Two jaws of a small air gripper slide along x in this block, which also holds the drive's stem guide. Heights z run from the gripper's base.

- Below: housing face at z 13.9 with a 9.6 H7 pilot, 1 mm deep; two M1.6 x 4 screws at x ±8.1, heads seated at z 13.1; dowel 1 x 3 at (6.6, 3.1), from z 12.8.
- Stem guide: 8.02 h6, pressed in from below, z 14.7 to 16.8. A 7.6 mm spring lies under it.
- Blade, 11.6 x 2 mm, rising through the middle along x.
- Jaws 5 mm wide, underside z 18.9, on two 2 x 18.8 mm rods at y ±2.75, z 22.9.
- Loose-ended 1 mm cross pins, 5 mm long, at z 20.6, x 1.8 to 3.8 each side.
- Cover: inside 20.4 x 10.4 mm at its foot, 0.1 mm a side narrower at the top; top open but for a bridge across the middle, x ±3, whose underside is at z 25.05 over the walls; barbs 1.2 mm wide at x ±5.3, tips y ±4.7, catching at z 21.
- 40 N upward on the stem guide; 10 N a jaw along z.
- 3,000 yearly.

I mill the block from 6061 flat bar and anodise it, with the fitted seats masked. The rod seats are drilled and reamed while the bar is still solid; the channel then opens them. Each seat keeps 1.15 mm of the 2 mm rod in the wall, so the rod cannot fall out sideways.

The channel is 5.2 mm wide, 0.1 mm clear of the jaws each side, between walls of 2.4 mm. A counterbore of 8.8 mm opens their middle from the top but stops at z 21.6. Below it the walls stay whole and shut in the cross pins, whose tops reach z 21.1.

The stem guide's bore runs 0.2 mm past the channel's floor, so its shoulder lies under the walls, where the 40 N goes straight into them. A slot of 12.8 x 2.5 mm passes the blade. Recesses 0.4 mm deep in the outer faces end in ledges at z 21 for the barbs.

CAD program (build123d, mm):

```python
"""Guide block. Two guide walls on a floor. Only the walls' tops look out of the cover."""

from math import radians, tan
from build123d import *

HEAD_D = 22
HEIGHT = 27.2
FLANGE_TOP = 13.9
PORT_L = 3.2
PILOT_D = 9.6  # H7, centres the guide block
PILOT_Z = 12.9
WALL_D = 20
WALL_W = 10
WALL_TOP = 24.9
WALL_BEVEL = 0.5
WALL_END_BEVEL = 0.2
CHANNEL_W = 5.2
CHANNEL_Z = 16.6
SCALLOP_D = 8.8
SCALLOP_Z = 21.6  # below it the walls shut the drive pins in
SPIGOT_D = PILOT_D - 0.03
SPIGOT_Z = PILOT_Z + 0.2
SPRING_ROOM_D = 8.1
SEAT_BORE_D = 8  # H6
PASSAGE = (12.8, 2.5)  # for the driver's blade
RECESS = 0.4  # in both sides, under the ledges that hold the cover
RECESS_X = 4.6
RECESS_R = 2
CATCH_Z = 21
SCREW_D = 1.6
SCREW_X = 8.1
SCREWS = [(SCREW_X, 0), (-SCREW_X, 0)]
DOWEL_D = 1
DOWEL_AT = (6.6, 3.1)
DOWEL_HOLE_L = 2.6  # in the block
PRESS = 0.01  # interference of the dowel
ROD_D = 2
ROD_Y = 2.75
ROD_Z = 22.9
RODS = [(ROD_Y, ROD_Z), (-ROD_Y, ROD_Z)]
ROD_LEAD_X = 8.9  # where the lead-in of a seat begins
ROD_LEAD_ANGLE = 30
PISTON_Z = PORT_L
PISTON_COLLAR_H = 0.6
PISTON_LAND = 0.8
SEAL_GROOVE_W = 2.3
SEAL_GROOVE_Z = PISTON_Z + PISTON_COLLAR_H
PISTON_TOP = SEAL_GROOVE_Z + SEAL_GROOVE_W + PISTON_LAND
SPRING_FITTED = 7.8  # 4.5 when open; with its ground ends it is solid at 3.45
SPRING_TOP = PISTON_TOP + SPRING_FITTED
SEAT_TOP = 16.8
ON_BASE = (Align.CENTER, Align.CENTER, Align.MIN)


def lean(height, angle):
    """How far a face at that angle leans over that height."""
    return height * tan(radians(angle))


def head_outline(plane, d, width, corner=0):
    """A disc with two sides cut away."""
    with BuildSketch(plane) as outline:
        Circle(d / 2)
        Rectangle(d, width, mode=Mode.INTERSECT)
        if corner:
            fillet([v for v in outline.vertices() if abs(v.Y) > 1], corner)
    return outline.sketch


def half_section(points):
    """A closed profile of (radius, z) points, to be revolved about Z."""
    with BuildSketch(Plane.XZ) as profile:
        with BuildLine():
            Polyline(points, close=True)
        make_face()
    return profile.sketch


with BuildPart() as block:
    extrude(head_outline(Plane.XY.offset(FLANGE_TOP), WALL_D, WALL_W), amount=WALL_TOP - FLANGE_TOP)
    chamfer(block.edges().filter_by(Axis.X).group_by(Axis.Z)[-1], WALL_BEVEL)
    revolve(half_section([(WALL_D / 2 - WALL_END_BEVEL, WALL_TOP), (WALL_D / 2, WALL_TOP),
                          (WALL_D / 2, WALL_TOP - WALL_END_BEVEL)]), Axis.Z, mode=Mode.SUBTRACT)
    # Jaw channel, rod seats and the scallops beside the bridge
    with BuildSketch(Plane.YZ):
        with Locations((0, CHANNEL_Z)):
            Rectangle(CHANNEL_W, HEIGHT, align=(Align.CENTER, Align.MIN))
        with Locations(RODS):
            Circle(ROD_D / 2)
    extrude(amount=HEAD_D, both=True, mode=Mode.SUBTRACT)
    with Locations([Plane((ROD_LEAD_X, y, z), z_dir=(1, 0, 0)) for y, z in RODS]):
        Cone(ROD_D / 2, ROD_D / 2 + lean(ROD_D, ROD_LEAD_ANGLE), ROD_D, align=ON_BASE, mode=Mode.SUBTRACT)
    with Locations((0, 0, SCALLOP_Z)):
        Cylinder(SCALLOP_D / 2, HEIGHT, align=ON_BASE, mode=Mode.SUBTRACT)
    # Spigot, the spring seat's bore, which ends under the walls, and the blade's passage
    with Locations((0, 0, SPIGOT_Z)):
        Cylinder(SPIGOT_D / 2, FLANGE_TOP - SPIGOT_Z, align=ON_BASE)
        Cylinder(SPRING_ROOM_D / 2, SPRING_TOP - SPIGOT_Z, align=ON_BASE, mode=Mode.SUBTRACT)
        Cylinder(SEAT_BORE_D / 2, SEAT_TOP - SPIGOT_Z, align=ON_BASE, mode=Mode.SUBTRACT)
    with BuildSketch(Plane.XY.offset(SPIGOT_Z)):
        SlotOverall(*PASSAGE)
    extrude(amount=CHANNEL_Z - SPIGOT_Z, mode=Mode.SUBTRACT)
    # Recesses for the cover's barbs
    with BuildSketch(Plane.XY.offset(FLANGE_TOP)):
        with GridLocations(2 * RECESS_X + WALL_W, WALL_W + 2 * (RECESS_R - RECESS), 2, 2):
            SlotCenterToCenter(WALL_W, 2 * RECESS_R)
    extrude(amount=CATCH_Z - FLANGE_TOP, mode=Mode.SUBTRACT)
    # Threads and dowel hole
    with Locations([(x, y, FLANGE_TOP) for x, y in SCREWS]):
        Hole(SCREW_D / 2)
    with Locations(Plane((*DOWEL_AT, FLANGE_TOP), z_dir=(0, 0, -1))):
        Hole((DOWEL_D - PRESS) / 2, DOWEL_HOLE_L)

result = block.part
```
